- Spring that presses on the upper face of a drive's card and carries signal or power to a board.
- Datum: socket mouth y = 0, inward negative; board top z = 0.
- Card: underside clamped at z = 2.2, thickness 1.57 ±0.13, pushed in to y = -4.4. A tilted card can lift the touching point to z = 3.97.
- Plastic holder, moulded round the strip: y = -8.9 to -10.4, z = 3.1 to 5.0.
- Solder pad: y = -11.1 to -12.3.
- Neighbours at 0.6 pitch. Each spring moves in a slot 0.36 wide at y = -5.2, 0.32 at y = -0.8, with its roof at z = 5.0.
- At least 0.2 N on any card in tolerance; no lasting set.
- 0.35 A; pairs of 85 ohms.
- 560,000 a year.

The card's upper face moves 0.26 with tolerance, so this spring needs a low rate: a long beam, 6.85 from crest to holder.

It is phosphor bronze, 0.3 thick, stamped and formed in a progressive die and then plated. The crest rests at z = 3.335. A nominal card lifts it 0.435, and with a mean width of 0.32 the force is 110,000 x 0.32 x 0.3³ x 0.435 / (4 x 6.85³) = 0.32 N. The thinnest card still gives 0.22 N.

The root is widened to 0.36. At the 0.64 lift of a tilted card it sees about 600 MPa, so the strip must be spring temper with a proof stress of at least 650 MPa. Bends have a 0.6 inside radius, twice the thickness.

The tip's upper corner has a 0.15 bevel, coined in the same die, because a square tip would foul its slot under a tilted card. At 0.64 lift the spring's end also turns by 1.5 x 0.64 / 6.85 = 0.14 rad, so a square corner, 0.9 ahead of the crest, would rise 0.64 + 0.13 = 0.77, from z = 4.26 to 5.03, and strike the roof at 5.0. The spring would then stiffen sharply, its stress would climb past the 600 MPa above, and it might take a set. With the bevel, the tip's highest point is 1.0 ahead of the crest and rises 0.64 + 0.14 = 0.78, from z = 4.15 to 4.93. That leaves 0.07 to the roof, or 0.05 if the roof tapers like the slot's sides. The tip's lower corner stays at z = 4.04, above the highest card, which therefore meets the ramp and not the tip's end.

The strip is 0.26 wide through most of the plastic and 0.36 on the free drop behind it, which evens out the impedance. The front ramp lets the card climb under the crest.

CAD program (OpenSCAD, mm):

```openscad
// Upper contact.

$fn = 96;

BEAM_T = 0.3;
BEAM_R = 0.75;
TIP_BEVEL = 0.15;  // keeps the tip off the slot's roof when a tilted card lifts it
LEAD_IN = 0.3;
PLAY = 0.1;
CARD_Z = 3.05;  // middle of the slot for the drive's 1.57 card
SOCKET_H = 2 * CARD_Z;
CONTACTS = 28;
CONTACT_PITCH = 0.6;
CONTACT_W = 0.26;
// a beam's bends; heights from the slot's middle
POINT_Y = -1.05;
CREST_Y = -2;
ARM_Y = -3.4;
POINT_Z = 1.1;
ARM_Z = 1.25;
// wide in air and narrow in plastic, for 85 ohms
POINT_W = 0.16;
ROOT_W = 0.36;
ANCHOR_L = 0.4;
UPPER_TAIL = [-10.9, -11.1, -12.3];  // knee, heel, toe
UPPER_FRONT = -8.9;  // front of the carrier
UPPER_CREST = 3.26;  // height of the crest's corner
UPPER_LEG = [-11.8, -10.2];  // ends of a wide leg
COMB_D = 5.2;
CONTACT_X = -(CONTACTS - 1) / 2 * CONTACT_PITCH;  // first contact of the row
WIDE_PITCH = 1.27;

function unit(v) = v / norm(v);

function reversed(list) = [for (i = [len(list) - 1 : -1 : 0]) list[i]];

// A closed outline from its right half.
function symmetric(half) = concat(half, [for (p = reversed(half)) [-p.x, p.y]]);

// Middle line, in y and z, of a strip that drops from a height to its solder foot.
function tail(z, thickness, foot) =
    [[foot[0], z], [foot[1], thickness / 2], [foot[2], thickness / 2]];

// Arc on one side of a bend at p, between the directions d1 and d2.
function bend(p, d1, d2, offset, radius) =
    let (
        sweep = atan2(cross(d1, d2), d1 * d2),
        turn = sign(sweep) * radius,
        reach = radius * tan(abs(sweep) / 2),
        n1 = [-d1.y, d1.x],
        centre = p - d1 * reach + n1 * turn,
        from = atan2(n1.y, n1.x),
        steps = ceil($fn * abs(sweep) / 360)
    )
    [for (i = [0 : steps])
        let (a = from + sweep * i / steps)
        centre - (turn - offset) * [cos(a), sin(a)]];

// One side of a bent strip: its start, each bend's arc, and its end.
function strip_side(path, offset, radius) =
    let (
        last = len(path) - 1,
        dirs = [for (i = [0 : last - 1]) unit(path[i + 1] - path[i])],
        normals = [for (d = dirs) [-d.y, d.x]]
    )
    concat(
        [path[0] + normals[0] * offset],
        [for (i = [1 : last - 1]) each bend(path[i], dirs[i - 1], dirs[i], offset, radius)],
        [path[last] + normals[last - 1] * offset]
    );

// Side view of a bent strip, with a bevel on the upper corner of its tip.
module strip_profile(path, thickness, radius, bevel) {
    lower = strip_side(path, thickness / 2, radius);
    upper = strip_side(path, -thickness / 2, radius);
    corner = upper[0];

    polygon(concat(
        lower,
        [for (i = [len(upper) - 1 : -1 : 1]) upper[i]],
        [corner + unit(upper[1] - corner) * bevel,
         corner + unit(lower[0] - corner) * bevel]
    ));
}

// A contact from half its outline, in x and y, and its middle line, in y and z.
module formed_strip(half, path, thickness, radius, bevel) {
    intersection() {
        rotate([90, 0, 90])
            linear_extrude(height = 2 * WIDE_PITCH, center = true)
                strip_profile(path, thickness, radius, bevel);
        linear_extrude(height = 2 * SOCKET_H, center = true)
            polygon(symmetric(half));
    }
}

module upper_contact() {
    slim = CONTACT_W / 2;
    wide = ROOT_W / 2;
    arm = CARD_Z + ARM_Z;

    // half the outline, from toe to point
    half = [
        [slim, UPPER_TAIL[2]],
        [slim, UPPER_LEG[0]], [wide, UPPER_LEG[0]],
        [wide, UPPER_LEG[1]], [slim, UPPER_LEG[1]],
        [slim, UPPER_FRONT - ANCHOR_L], [wide, UPPER_FRONT - ANCHOR_L],
        [wide, UPPER_FRONT + ANCHOR_L],
        [slim, -COMB_D], [slim, POINT_Y - LEAD_IN],
        [POINT_W / 2, POINT_Y + PLAY]
    ];

    // middle line: ramp, crest, arm and tail
    path = concat(
        [[POINT_Y, CARD_Z + POINT_Z], [CREST_Y, UPPER_CREST], [ARM_Y, arm]],
        tail(arm, BEAM_T, UPPER_TAIL)
    );

    formed_strip(half, path, BEAM_T, BEAM_R, TIP_BEVEL);
}

translate([CONTACT_X, 0, 0])
    upper_contact();
```
